This piston drives two rods of a pneumatic locating unit, up and down by 40 mm.

- Tube: oval bore 54.5 x 29.5 mm. The end faces of its room are 54 mm apart.
- Rods: ends of 12 f7 at x ±15 mm from the centre, standing on the piston, each with an M6 thread. Guides elsewhere set their spacing.
- Screws: M6 x 12 with a head 10 mm across and 4 mm high.
- Bought or moulded parts to hold: a seal ring 4.2 mm wide that needs 3 mm of depth, a guide strip 4 x 1.5 mm, an O-ring 12 x 1.5 mm round each rod, and rubber-like stop discs 3 mm thick, of 14 or 11 mm diameter.
- The face above has 20 mm bores at x ±15 mm, where no disc may land.
- Force at 6 bar: 853 N up, 717 N down.
- 1,000 a year.

Stroke and room settle the height: 54 − 40 leaves 14 mm, of which the stop discs take 1 mm at each side. The piston is therefore 12 mm high. It is milled from 6061-T6, 53.8 x 28.8 mm, which leaves 0.35 mm to the bore all round; the strip does the guiding.

One rod seat is 12 mm across and the other 12.2 mm. The second lets its rod find its own place, so the piston cannot force the guides. Seats 4.5 mm deep and counterbores of 4.2 mm leave a web of 3.3 mm. On the way down each screw pulls 358 N, over π × 10 × 3.3 = 104 mm², about 3.5 MPa.

One 14 mm disc sits in the middle below. On top, two of 11 mm lie one behind the other, 13 mm apart, and miss the bores. Their seats are undercut by 8°, so that the discs stay in without glue.

The part in CadQuery (millimetres):

```python
"""Piston."""

import math
import cadquery as cq

M6_CLEAR = 6.6
EDGE = 0.3  # edge break
ROD_PITCH = 30
ROD_X = (-ROD_PITCH / 2, ROD_PITCH / 2)
TUBE_L = 59
TUBE_W = 34
TUBE_WALL = 2.25
BORE_L, BORE_W = TUBE_L - 2 * TUBE_WALL, TUBE_W - 2 * TUBE_WALL
PISTON_H, PISTON_PLAY = 12, 0.35
PISTON_GROOVE_Z, PISTON_GROOVE_W, PISTON_GROOVE_DEPTH = 1.2, 4.5, 3  # depth from the tube's bore
STRIP_GROOVE_Z, STRIP_GROOVE_W = 6.8, 4.1
STRIP_T = 1.5
STRIP_PLAY = 0.15
STEM_SEATS, STEM_SEAT_DEPTH = (12, 12.2), 4.5  # the second floats, so that the guides can't bind
STEM_GROOVE_D = 14.4
STEM_GROOVE_W = 2
STEM_GROOVE_Z = 9
PISTON_CBORE_D = 11
PISTON_CBORE_H = 4.2
BUMPER_D = 14
BUMPER_SUNK = 2
TOP_BUMPER_D, TOP_BUMPER_PITCH = 11, 13  # two on top, which land on the full face beside the 20 mm bores above
TOP_BUMPER_AT = [(0, side * TOP_BUMPER_PITCH / 2) for side in (-1, 1)]
BUMPER_NIP, BUMPER_UNDERCUT = 0.5, 8  # dovetailed seats: so much narrower at the mouth; degrees a side


def turned(*profile):
    """A solid of revolution about z, from (radius, z) corners."""
    return cq.Workplane("XZ").polyline(profile).close().revolve(360, (0, 0, 0), (0, 1, 0))


def flat_seat(d, depth):
    """The room of a flat-bottomed seat below z = 0, with its lead-in."""
    return turned((0, 0), (d / 2 + EDGE, 0), (d / 2, -EDGE), (d / 2, -depth), (0, -depth))


def oval(inset=0):
    """Length and width of an outline that lies so far inside the tube's bore."""
    return BORE_L - 2 * inset, BORE_W - 2 * inset


def oval_ring(outer, inner, height):
    """A band on z = 0 between two outlines, each given by its inset from the tube's bore."""
    return cq.Workplane("XY").slot2D(*oval(outer)).slot2D(*oval(inner)).extrude(height)


def bumper_floor(d):
    return d - BUMPER_NIP + 2 * BUMPER_SUNK * math.tan(math.radians(BUMPER_UNDERCUT))


def bumper_seat(d):
    """The room of a dovetailed bumper seat below z = 0, with its lead-in."""
    mouth = d - BUMPER_NIP
    dovetail = turned((0, 0), (mouth / 2, 0), (bumper_floor(d) / 2, -BUMPER_SUNK), (0, -BUMPER_SUNK))
    return flat_seat(mouth, BUMPER_SUNK).union(dovetail)


piston = (
    cq.Workplane("XY")
    .slot2D(*oval(PISTON_PLAY))
    .extrude(PISTON_H)
    .faces("<Z or >Z")
    .edges()
    .chamfer(EDGE)
    .cut(oval_ring(0, PISTON_GROOVE_DEPTH, PISTON_GROOVE_W).translate((0, 0, PISTON_GROOVE_Z)))
    .cut(oval_ring(0, STRIP_T + STRIP_PLAY, STRIP_GROOVE_W).translate((0, 0, STRIP_GROOVE_Z)))
    .faces("<Z")
    .workplane(origin=(0, 0, 0))
    .pushPoints([(x, 0) for x in ROD_X])
    .cboreHole(M6_CLEAR, PISTON_CBORE_D, PISTON_CBORE_H)
)
for x, seat in zip(ROD_X, STEM_SEATS):
    piston = piston.cut(flat_seat(seat, STEM_SEAT_DEPTH).translate((x, 0, PISTON_H)))
    piston = piston.cut(
        cq.Workplane("XY", origin=(x, 0, STEM_GROOVE_Z)).circle(STEM_GROOVE_D / 2).extrude(STEM_GROOVE_W)
    )

piston = piston.cut(bumper_seat(BUMPER_D).rotate((0, 0, 0), (1, 0, 0), 180))
for x, y in TOP_BUMPER_AT:
    piston = piston.cut(bumper_seat(TOP_BUMPER_D).translate((x, y, PISTON_H)))

result = piston
```
